Background: a 2 g servo lies in an open cradle inside a drone and turns the camera by a gear. Something has to hold it down and keep it from creeping along its output axis.

Datum: the servo's top face, at mid-length. x runs along the output, y along the case, z up; mm.
- Case: x −7 to 8, y ±8, 8.2 high. The cradle holds it below and at both y ends.
- Output boss: on the x 8 face, 5.6 across, centred at y −3.9, z −4.1.
- Cradle posts: tops at z 0, with pilot holes for 1.4 mm screws at x −5, y ±9.8.
- Gear: turns beyond x 11.3.
- Tooth force at stall: 2.5 N up or down, at x 12.3.
- Free height above: 8.
- Quantity: 100,000 a year.

The tooth force acts well outside the two posts, so the bracket works as a small cantilever. I make it a flat ABS plate, 2 mm thick, moulded, widest at the screws and tapering toward the gear. Just beside the screw line it is 13 mm wide. There 2.5 N at 15.5 mm gives 2.5 × 15.5 × 6 / (13 × 2²) = 4.5 MPa, about a ninth of what ABS bears.

The ears decide the thickness. They take the moment about the screw line, 2.5 × 17.3 = 43 N mm, as twist, half in each. In a section of 3.6 × 1 mm that would give 21.6 / (0.276 × 3.6 × 1²) = 22 MPa of shear, and ABS yields at about 24. A 1 mm plate would be too limp as well: its bending alone would let the gear rise by about 1 mm at stall. At 2 mm the shear is 21.6 / (0.24 × 3.6 × 2²) = 6 MPa, and the bending falls to an eighth, about 0.1 mm. The screws are 1.4 × 6 mm, so that 4 mm of each stands in its post; their heads end about 3.2 mm above the case, where 8 are free.

Two lips reach down over the ends of the case with 0.15 mm of play and stop it from creeping along x. The rear lip is 2 mm deep. The front one shares its place with the output boss, whose top lies 1.3 mm below the plate, so this lip is only 1.1 mm deep.

The screw holes are 1.6 mm wide, in rounded ears over the posts. Plate and lips leave a plain two-part mould, and the end of the plate stays 2 mm clear of the gear.

The model, in FreeCAD:

```python
"""Servo bracket. Lies on the servo; its lips take the case's two ends."""

import math

import FreeCAD as App
import Part
from FreeCAD import Vector

BRACKET_T = 2  # plate and ears; the ears take the gear's push as twist
DRAFT = 1
SMALL_SCREW = 1.4
PIVOT_Y = -54
GEAR_MODULE = 0.8
SECTOR_TEETH = 25
PINION_TEETH = 20
SERVO_Y = PIVOT_Y + GEAR_MODULE * (SECTOR_TEETH + PINION_TEETH) / 2
SERVO_L = 16
SERVO_W = 8.2
SERVO_BACK = -7
SERVO_FACE = 8
SERVO_MID = SERVO_Y + (SERVO_L - SERVO_W) / 2
BRACKET_SCREWS = [(-5, SERVO_MID + s * 9.8) for s in (1, -1)]


def outline(points, radius, height):
    """A plate through points, with its corners rounded."""
    corners = [Vector(px, py, 0) for px, py in points]
    plate = Part.Face(Part.makePolygon(corners + corners[:1])).extrude(Vector(0, 0, height))
    uprights = [e for e in plate.Edges if e.BoundBox.ZLength > height / 2]
    return plate.makeFillet(radius, uprights)


def slot(x, length, width, height):
    """An upright slot along y, centred on (x, 0); length is between its centres."""
    r = width / 2
    y = length / 2
    a, b = Vector(x + r, -y, 0), Vector(x + r, y, 0)
    c, d = Vector(x - r, y, 0), Vector(x - r, -y, 0)
    wire = Part.Wire([
        Part.LineSegment(a, b).toShape(),
        Part.Arc(b, Vector(x, y + r, 0), c).toShape(),
        Part.LineSegment(c, d).toShape(),
        Part.Arc(d, Vector(x, -y - r, 0), a).toShape(),
    ])
    return Part.Face(wire).extrude(Vector(0, 0, height))


def prism(x0, x1, y0, y1, depth, lean=DRAFT):
    """The oblong at z = 0, drawn down by depth and narrowing on the way."""
    inset = depth * math.tan(math.radians(lean))
    # makeWedge narrows along +y; the turn points that down
    wedge = Part.makeWedge(x0, 0, y0, y0 + inset, x0 + inset,
                           x1, depth, y1, y1 - inset, x1 - inset)
    return wedge.rotated(Vector(0, 0, 0), Vector(1, 0, 0), -90)


x = BRACKET_SCREWS[0][0]
bracket = outline([(SERVO_BACK - 1.2, -5), (x, -7), (SERVO_FACE + 1.2, -3), (SERVO_FACE + 1.2, 3), (x, 7), (SERVO_BACK - 1.2, 5)], 0.8, BRACKET_T)
bracket = bracket.fuse(slot(x, BRACKET_SCREWS[0][1] - BRACKET_SCREWS[1][1], 3.6, BRACKET_T))
for sx, sy in BRACKET_SCREWS:
    bracket = bracket.cut(Part.makeCylinder(SMALL_SCREW / 2 + 0.1, BRACKET_T + 2, Vector(sx, sy - SERVO_MID, -1)))

bracket = bracket.multiFuse([
    prism(SERVO_BACK - 1.15, SERVO_BACK - 0.15, -4, 4, 2),
    prism(SERVO_FACE + 0.15, SERVO_FACE + 1.15, -2.2, 2.2, 1.1),
])

result = bracket.removeSplitter()
Part.show(result)
```
